- Gives two bracing cords a place to be knotted on a soft hull.
- It sits on a round cloth patch of 56 mm diameter, which can be stitched through before it goes on the hull.
- Datum: the patch's centre, with z outward. The patch curves with a radius of 350 mm across the hull.
- The cords are 0.8 mm thick. They leave to either side, each toward a fin, and are threaded by hand on site.
- Pull: about 0.3 N in each cord.
- The hull is folded with the loop in place, so nothing on it may be hard or sharp.
- Quantity: 800 a year, four per craft.

Threading by hand sets the size here, because the load is small: 0.6 N over two legs of 9 × 0.3 mm is 0.1 MPa.

I crease a strip of 0.3 mm webbing, 9 mm wide, to an arch. Webbing folds flat with the hull, where a ring would press into the skin. The arch is 24 mm wide at its feet and stands nearly 5 mm clear of the patch, which leaves room for two 0.8 mm cords and their knots.

A leg of about 13 mm on each side takes the stitching. The whole loop is 50 mm long, so it stays inside the 56 mm patch. The legs are angled to lie on the 350 mm curve. The creases have an inner radius of 1 mm.

The part in build123d (millimetres):

```python
"""Tie loop."""

import functools
import math
from build123d import *

NOSE_X = 985
HULL_ARCS = ((200, 30), (680, 79), (1950, 111), (900, 149))  # tangent arcs from the nose: radius, angle of the normal at the arc's end
TIE_X = -600
WEBBING, FOLD_R = 0.3, 1
TIE_LOOP = (50, 9, 12, 5)  # length, width, half span and height of the arch


def polar(radius, angle):
    return Vector(radius * math.cos(math.radians(angle)), radius * math.sin(math.radians(angle)))


@functools.cache
def hull_arcs():
    """Centre, radius, first and last angle of each arc of the meridian; x along the axis, y outward."""
    arcs, point, first = [], Vector(NOSE_X, 0), 0
    for radius, last in HULL_ARCS:
        centre = point - polar(radius, first)
        arcs.append((centre, radius, first, last))
        point, first = centre + polar(radius, last), last
    return arcs


def normal_at(x, lift=0):
    """Angle from the axis of the normal at station x, on the surface that lies lift outside the skin."""
    for centre, radius, first, last in hull_arcs():
        if x >= centre.X + polar(radius + lift, last).X:
            break
    return math.degrees(math.acos(min((x - centre.X) / (radius + lift), 1)))


def meridian_point(angle, lift=0):
    centre, radius = next(((c, r) for c, r, first, last in hull_arcs() if angle <= last), hull_arcs()[-1][:2])
    return centre + polar(radius + lift, angle)


def hoop_radius(x):
    """Radius of the skin's curve across the meridian."""
    return meridian_point(normal_at(x)).Y / math.sin(math.radians(normal_at(x)))


def loop_line(size, radius):
    """Middle line of a webbing loop whose legs lie on a skin of that radius."""
    length, width, span, height = size
    middle = (span + length / 2) / 2
    leg = lambda x: WEBBING / 2 + middle * (middle / 2 - x) / radius
    half = [(length / 2, leg(length / 2)), (span, leg(span)), (span - height, height)]
    return [(-x, z) for x, z in half] + half[::-1]


TIE_LOOP_LINE = loop_line(TIE_LOOP, hoop_radius(TIE_X))
line = TIE_LOOP_LINE
width = TIE_LOOP[1]
thickness = WEBBING

with BuildPart() as strip:
    with BuildSketch(Plane.XZ):
        with BuildLine() as middle:
            FilletPolyline(*line, radius=FOLD_R + thickness / 2)
        trace(middle.line, thickness)
    extrude(amount=width / 2, both=True)

result = strip.part
```
